Three identical carriers in a robot's wrist fork each hold a 25 mm hollow shaft, at up to 3,070 rpm, in two 25 × 47 × 12 ball bearings, and part the oily gear room inside from the dry belts outside with a 25 × 42 × 7 lip seal. With z outward along the shaft from the gears' common apex, the gear hub ends at z = 44, the fork's 65 mm bore opens at z = 108 and may be only 14 mm deep, four M5 threads lie at x ±20, y ±34, the pulley begins at z = 121, and the next carrier's axis is 75 mm away along x. In one place the outside also carries a 65 mm bore ball bearing from z = 72 to 90, under 7 kN, and a lip seal running from z = 61 to 71. That makes 900 a year.

One shape has to serve all three places, so the most loaded one decides. The barrel is C45, 64.98 mm across from z = 44 to 108, smooth where the large bearing and seal sit. Under 7 kN, 13 mm from the fork's bore, its 65/38 mm section sees about 4 MPa.

The bearings go at the very ends, 58 mm between centres, in seats 0.02 mm tight. The lip seal sits just inside the outer one. A sharp mouth on its 42 mm bore could cut the seal as it is pressed in, so a chamfer 1 mm long at 20° opens the bore to 42.7 mm at z = 102. It takes the free millimetre between seal and bearing, and leaves the bearing a shoulder 2.1 mm wide. An O-ring groove at z = 100, 61 mm at its root, falls within even the 14 mm bore and squeezes a 2.5 mm cord by a fifth.

The flange is 92 mm across for the four screws, which would overlap its neighbour at 75 mm pitch. Two flats bring it to 72 mm and leave 3 mm. At 6 mm thick it keeps the M5 heads 2 mm short of the pulley. All this is turned and bored; only flats and screw holes are milled.

The part in CadQuery (millimetres):

```python
"""Bearing sleeve."""

import math
import cadquery as cq

TIGHT = 0.02  # interference of the bearings' outer rings in their seats

BELT_FLOOR = -108
SLEEVE_D, SLEEVE_FEET = 65, (40, 68)
SLEEVE_SEAL = (25, 42, 7)

MITRE_BACK = 44
SLEEVE_BEARING, SLEEVE_FLANGE, SLEEVE_FLATS = (25, 47, 12), 6, 72  # both rings are tight, so the bearing has the clearance C4
SLEEVE_END = SLEEVE_FLANGE - BELT_FLOOR
SLEEVE_SEAL_Z = SLEEVE_END - SLEEVE_BEARING[2] - SLEEVE_SEAL[2] - 1
SLEEVE_RING, SLEEVE_RING_Z, SLEEVE_GROOVE = (61, 2.5), 100, 3.3
SLEEVE_MOUTH = SLEEVE_SEAL[1] + 2 * math.tan(math.radians(20))  # a chamfer 1 mm long at 20 degrees leads the lip seal in
SLEEVE_HOLES = 5.5

body_r = (SLEEVE_D - 0.02) / 2
flange_r = 92 / 2
seat_r = (SLEEVE_BEARING[1] - TIGHT) / 2

# (radius, height) up the outside, then down the bore
outer = [
    (body_r - 1.5, MITRE_BACK),
    (body_r, MITRE_BACK + 1.5),
    (body_r, -BELT_FLOOR),
    (flange_r, -BELT_FLOOR),
    (flange_r, SLEEVE_END - 1.5),
    (flange_r - 1.5, SLEEVE_END),
]
inner = [
    (seat_r + 0.5, SLEEVE_END),
    (seat_r, SLEEVE_END - 0.5),
    (seat_r, SLEEVE_END - 12),
    (SLEEVE_MOUTH / 2, SLEEVE_END - 12),
    (SLEEVE_SEAL[1] / 2, SLEEVE_END - 13),
    (SLEEVE_SEAL[1] / 2, SLEEVE_SEAL_Z),
    (38 / 2, SLEEVE_SEAL_Z),
    (38 / 2, MITRE_BACK + 12),
    (seat_r, MITRE_BACK + 12),
    (seat_r, MITRE_BACK + 0.5),
    (seat_r + 0.5, MITRE_BACK),
]
sleeve = cq.Workplane("XZ").polyline(outer + inner).close().revolve(360, (0, 0, 0), (0, 1, 0))

# groove for the retaining ring
groove = (
    cq.Workplane("XY", origin=(0, 0, SLEEVE_RING_Z - SLEEVE_GROOVE / 2))
    .circle(SLEEVE_D / 2)
    .circle(SLEEVE_RING[0] / 2)
    .extrude(SLEEVE_GROOVE)
)

# flats on both sides of the flange
flats = (
    cq.Workplane("XY", origin=(0, 0, -BELT_FLOOR - 1))
    .pushPoints([(s * (SLEEVE_FLATS / 2 + 12), 0) for s in (1, -1)])
    .rect(24, 84)
    .extrude(SLEEVE_FLANGE + 1)
)

# screw holes through the flange
holes = (
    cq.Workplane("XY", origin=(0, 0, -BELT_FLOOR))
    .rarray(*SLEEVE_FEET, 2, 2)
    .circle(SLEEVE_HOLES / 2)
    .extrude(SLEEVE_FLANGE)
)

result = sleeve.cut(groove).cut(flats).cut(holes)
```
